Cables rise through the hollow turning axis of a robot, and this fixed tube keeps them apart from the gearbox grease and gives the turret's seal a surface to run on. Heights count upward from its seat in the base: below the seat is a recess 95 across and 7.7 deep, closed by a screwed plate with a 74 bore; above it an 86 bore runs through the base to 22 and on through a fixed gearbox part to 103, where an O-ring of 80 x 3 must seal, and from there gears with an 86 bore spin at about 700 rpm. The lip of an 80 mm shaft seal touches at 216, a cap shuts the space at 223, and a plastic liner, 71.6 outside with a collar of 79 x 4 at the bottom, must be held inside; 300 a year.

Every surface is round about one axis, so the tube is turned from C45 steel tube and blackened. The stock has a smaller bore, which is turned out to 72 mm to clear the liner: a drawn bore left as bought can be about 0.4 mm under size, and that is all the clearance the liner has. The outside is 80 mm for the seal, which leaves a 4 mm wall and 3 mm to the spinning gears. From 210 to 218 it is plunge-ground to Ra 0.2 to 0.8 µm, because turning leaves a fine spiral that can carry grease past the lip.

An 8 mm collar stands 0.3 mm proud of its recess, so the screwed plate clamps it. The first 20 mm above it, at 85.9, centre the tube in the base. The groove floor at 81.2 leaves 2.4 mm for the 3 mm O-ring cord, a squeeze of a fifth. A counterbore of 79.4 x 4.2 traps the liner's collar with 0.2 mm of play. The top 4 mm taper to 75.5, because the tube is pushed up through the seal and must not cut its lip. The free lip is about 77.6 across, so an end of that size could catch it; an 80 mm shaft should start at 75.5, which is 2.1 mm less. The taper is 29 degrees, within the usual 30, and it starts 2 mm above the lip.

The model, in OpenSCAD:

```openscad
// Cable tube.

$fn = 192;

LEAD_IN = 0.8;

J1_BORE = 86;  // through base, reducer and centre gear
TUBE_D = 80;
TUBE_BORE = 72;
TUBE_COLLAR = 94;
TUBE_COLLAR_THICK = 8;
TURRET_TOP = 366;
CLAMP_GAP = 0.3;  // left under a retainer, so that it bears on the ring that it clamps
DECK_UNDER = 135;
TUBE_SEAT = DECK_UNDER + TUBE_COLLAR_THICK - CLAMP_GAP;
SLIP = 0.03;  // play of a pin or spigot in its bore
TUBE_LENGTH = round(TURRET_TOP - 1 - TUBE_SEAT);
TUBE_GROOVE = [81.2, 30, 34];  // for an O-ring 80 x 3 in the reducer's carrier: floor, from, to
TUBE_TAPER = [75.5, 4];  // opens the lip of the turret's seal: diameter at the end, length
TUBE_PILOT = (J1_BORE - 0.1) / 2;  // in the base
TUBE_LAND = (J1_BORE - 0.4) / 2;  // in the carrier
TUBE_SHAPE = [
    [TUBE_COLLAR / 2, -TUBE_COLLAR_THICK],
    [TUBE_COLLAR / 2, 0],
    [TUBE_PILOT, 0],
    [TUBE_PILOT, 20],
    [TUBE_LAND, 21],
    [TUBE_LAND, TUBE_GROOVE[1]],
    [TUBE_GROOVE[0] / 2, TUBE_GROOVE[1]],
    [TUBE_GROOVE[0] / 2, TUBE_GROOVE[2]],
    [TUBE_LAND, TUBE_GROOVE[2]],
    [TUBE_LAND, 40],
    [(TUBE_D - SLIP) / 2, 45],
    [(TUBE_D - SLIP) / 2, TUBE_LENGTH - TUBE_TAPER[1]],
    [TUBE_TAPER[0] / 2, TUBE_LENGTH]
];
LINER_COLLAR = [79, 4];
LINER_PLAY = 0.2;
LINER_SEAT = LINER_COLLAR[1] - TUBE_COLLAR_THICK;
TUBE_COUNTERBORE = [
    [TUBE_BORE / 2, LINER_SEAT + LINER_PLAY + LEAD_IN],
    [TUBE_BORE / 2 + LEAD_IN, LINER_SEAT + LINER_PLAY],
    [LINER_COLLAR[0] / 2 + LINER_PLAY, LINER_SEAT + LINER_PLAY],
    [LINER_COLLAR[0] / 2 + LINER_PLAY, -TUBE_COLLAR_THICK]
];
profile = concat(TUBE_COUNTERBORE, TUBE_SHAPE, [[TUBE_BORE / 2, TUBE_LENGTH]]);

rotate_extrude()
    polygon(profile);
```
